In a loader's bucket linkage, a link pulls on a 119.9 mm pin held between two plates. Each plate needs a boss round the pin. This one is for the side from which the pin is fitted; 240 a year.

Measured from the link's middle, the plate's inner face is at 70 mm. The plate is 70 mm thick in one place and 50 mm in the other, both S355, and its hole will be cut to suit you. The link's eye is 230 mm across and reaches 69.5 mm. The pin ends 142 mm out.

A round plate of 205 mm secures the pin. It lies flat on the boss with four M16 bolts on a 170 mm circle, and is 15 mm thick.

The link pulls with up to 1,570 kN, half of it on this side. Both bores must line up after welding.

The boss is a ring turned from hollow S355 bar, which welds readily to the plate. Bore and ends are left with stock, and are finished in line with the opposite boss once the weldment has cooled. The finished bore is 120.2 mm, so the pin slides in by hand or with light blows.

From 70 to 142 mm gives a length of 72 mm. It ends flush with the pin, and stands at least 2 mm proud of the thicker plate, so the securing plate seats on a machined face and not on the weld. On the inner side the link's eye runs over the seam with only 0.5 mm to spare, so the weld there is dressed flush with the plate. Half the pull, 785 kN, presses on the bore with 785,000/(120 × 72) = 91 MPa.

The outside is 220 mm. With M16 threads on the 170 mm circle, that leaves 17 mm of metal both inside and outside each hole. The threads are 38 mm deep, more than twice the bolt's diameter. All edges have 1 mm lead-ins.

The model, in CadQuery:

```python
"""Tapped link boss. Its inner face, 70 mm from the link's middle, lies on z = 0; z points outward."""

import cadquery as cq

JIG_PLAY = 0.2
LEAD_IN = 1
MAIN_PIN = 120
MAIN_BORE = MAIN_PIN + JIG_PLAY
LINK_BOSS = (220, 72)
MAIN_FLANGE = (205, 15, 170)

outside, length = LINK_BOSS

result = (
    cq.Workplane("XY")
    .circle(outside / 2)
    .circle(MAIN_BORE / 2)
    .extrude(length)
    .faces("<Z or >Z")
    .edges()
    .chamfer(LEAD_IN)
    .faces(">Z")
    .workplane(origin=(0, 0, length))
    .polarArray(MAIN_FLANGE[2] / 2, 45, 360, 4)
    .hole(16, 38)
)
```
